- Stationary contact of a small changeover relay: meets a moving contact and passes the load current.
- Switches 3 A at 250 V, resistive.
- Contact force is low: an estimated 0.13 N on the break side and 0.24 N on the make side.
- Carrier: a brass strip 0.6 mm thick and 3.6 mm wide, with a 1.05 mm hole centred 1.6 mm from its end. The contact must stay tight in it and conduct into it.
- Datum: the strip's face toward the moving contact. When the pole is open, the moving contact's face, 2 mm across, lies 1.0 mm from it; 0.5 mm of that must remain as air gap.
- Closed cabinet, -10 to 50 °C, not sealed.
- Four per relay: 400,000 a year.

A force of 0.13 N cannot break through a stubborn oxide film, so the contact is fine silver, which stays conductive. Making only this small rivet of silver, and the strip of brass, keeps the costly metal where the contacts touch. Cold heading from wire wastes none of it.

- **Head:** 2 mm across, the same as the moving contact. It is 0.5 mm high, which leaves 1.0 - 0.5 = 0.5 mm of air gap. It takes 1.57 / 0.785 = 2 mm of 1 mm wire, two diameters, short enough to upset without buckling.
- **Shank:** 1 mm diameter in the 1.05 mm hole, 0.6 mm long like the strip's thickness.
- **Tail:** riveted to 1.5 mm across and 0.3 mm high. It overlaps the hole by 0.22 mm all round and clamps the head against the brass.

The model, in CadQuery:

```python
"""Fixed rivet. Silver, drawn with its tail riveted.

Z points toward the moving contact. The origin lies midway through the strip, 0.3 mm behind the face that is the datum.
"""

import cadquery as cq

TAB_T = 0.6
TIP_D = 2
TIP_T = 0.5
RIVET_D = 1
RIVET_TAIL_D = 1.5
RIVET_TAIL_T = 0.3

grip = TAB_T
tail_d = RIVET_TAIL_D
tail_t = RIVET_TAIL_T

face = grip / 2
result = (
    cq.Workplane("XY", origin=(0, 0, -face - tail_t))
    .circle(tail_d / 2)
    .extrude(tail_t)
    .faces(">Z")
    .workplane()
    .circle(RIVET_D / 2)
    .extrude(grip)
    .faces(">Z")
    .workplane()
    .circle(TIP_D / 2)
    .extrude(TIP_T)
)
```
